- Fixes a carrying arm of a spray tool to the bar on which the tool swings. 200 a year.
- Datum: the bar's axis; the bar is a 22 mm stainless tube.
- The arm's flange, 3 mm sheet, stands square to the travel direction 30 mm behind the axis. It has an M6 clearance hole 14 mm above the axis, and its upper edge is 23 mm above.
- A brace, 3 mm sheet, lies square to the bar. It has an M5 clearance hole 18 mm behind and 17 mm below the axis. To its right, seen in the travel direction, the flange reaches 23 mm beyond it along the bar; its M6 hole is 10 mm beyond.
- A 200 N side pull on the tool presses or draws the bar with about 750 N against the flange, and can push 200 N along the bar.
- The bar must not turn or slide in the arm, yet come out for repair.

Three things meet here: the flange runs along the bar, and the brace stands square to both. A solid block joins them with one bore and three threads, where a folded bracket would need welded nuts.

I mill it from 6061, 50 × 48 mm and 20 mm along the bar, which stays inside the flange's edge. The bore is 22.1 mm, so the bar slides through by hand. An M6 set screw from above then stops it turning and sliding. The 12 mm of metal over the bore takes the full length of that screw.

The flange screw sits above the bar, so a 750 N pull pries on it. The block's corners are rounded to 4 mm, so its flat face ends 19 mm above the axis, 5 mm above the screw: 750 × 19 / 5 = 2.9 kN. An M6 in an 11 mm deep thread carries that. An M5 holds the brace. Black anodising protects the block beside the stainless sheet.

CAD program (build123d, mm):

```python
"""Bar block.

The origin is its lower rear corner, on the brace: x is travel, y is up, z runs along the bar, away from the brace.
The bar's axis is at x = 30, y = 25.
"""

from functools import cache
from build123d import *

PIVOT_X = 395
PIVOT_Z = 205
PIVOT_D = 22
SHEET_T = 3
YOKE_X = 362
BRACE_SCREW = (377, 188)
BAR_BLOCK, BAR_BLOCK_Z, BAR_BLOCK_SCREW_Z, BLOCK_THREAD_DEPTH = (50, 48, 20), 180, 219, 11
X, Y, Z = Vector(1, 0, 0), Vector(0, 1, 0), Vector(0, 0, 1)
UP, DOWN = (Align.CENTER, Align.CENTER, Align.MIN), (Align.CENTER, Align.CENTER, Align.MAX)
CUT = Mode.SUBTRACT
PITCH = {3: 0.5, 4: 0.7, 5: 0.8, 6: 1, 8: 1.25, 10: 1.5, 12: 1.75}
DRILL_POINT = 0.3  # height of a 118 degree point, in diameters


def at(x, y, z, up=Z, along=None):
    """A place whose z points along up, and whose x points along along."""
    up = Vector(up).normalized()
    return Location(Plane((x, y, z), x_dir=along or (Y if abs(up.X) > 0.9 else X - up * up.X), z_dir=up))


def rod(d, z0, z1, mode=Mode.ADD):
    with Locations((0, 0, z0)):
        Cylinder(d / 2, z1 - z0, align=UP, mode=mode)


def drilled(d, depth):
    """A blind hole down from the current places, ending in the drill's point."""
    Cylinder(d / 2, depth, align=DOWN, mode=CUT)
    with Locations(at(0, 0, -depth, -Z)):
        Cone(d / 2, 0, DRILL_POINT * d, align=UP, mode=CUT)


def tap_drill(d, pitch=None):
    return round(d - (pitch or PITCH[d]) + 0.01, 1)


def tapped(d, depth, pitch=None):
    """A blind thread, drilled three pitches deeper."""
    Cylinder(d / 2, depth, align=DOWN, mode=CUT)
    drilled(tap_drill(d, pitch), depth + 3 * (pitch or PITCH[d]))


def holes(d, points):
    with Locations(*points):
        Circle(d / 2, mode=CUT)


BLOCK_X = YOKE_X + SHEET_T
BLOCK_BORE, BLOCK_BORE_AT = PIVOT_D + 0.1, (PIVOT_X - BLOCK_X, PIVOT_Z - BAR_BLOCK_Z)


def bar_block_face():
    with BuildSketch() as face:
        RectangleRounded(*BAR_BLOCK[:2], 4, align=Align.MIN)
        holes(BLOCK_BORE, [BLOCK_BORE_AT])
    return face.sketch


@cache
def make_bar_block():
    _, height, t = BAR_BLOCK
    with BuildPart() as part:
        extrude(bar_block_face(), t)
        with Locations(at(BRACE_SCREW[0] - BLOCK_X, BRACE_SCREW[1] - BAR_BLOCK_Z, 0, -Z)):
            tapped(5, BLOCK_THREAD_DEPTH)
        with Locations(at(0, BAR_BLOCK_SCREW_Z - BAR_BLOCK_Z, t / 2, -X)):
            tapped(6, BLOCK_THREAD_DEPTH)
        with Locations(at(*BLOCK_BORE_AT, t / 2, Y)):
            rod(6, 0, height, CUT)  # M6
    return part.part


result = make_bar_block()
```
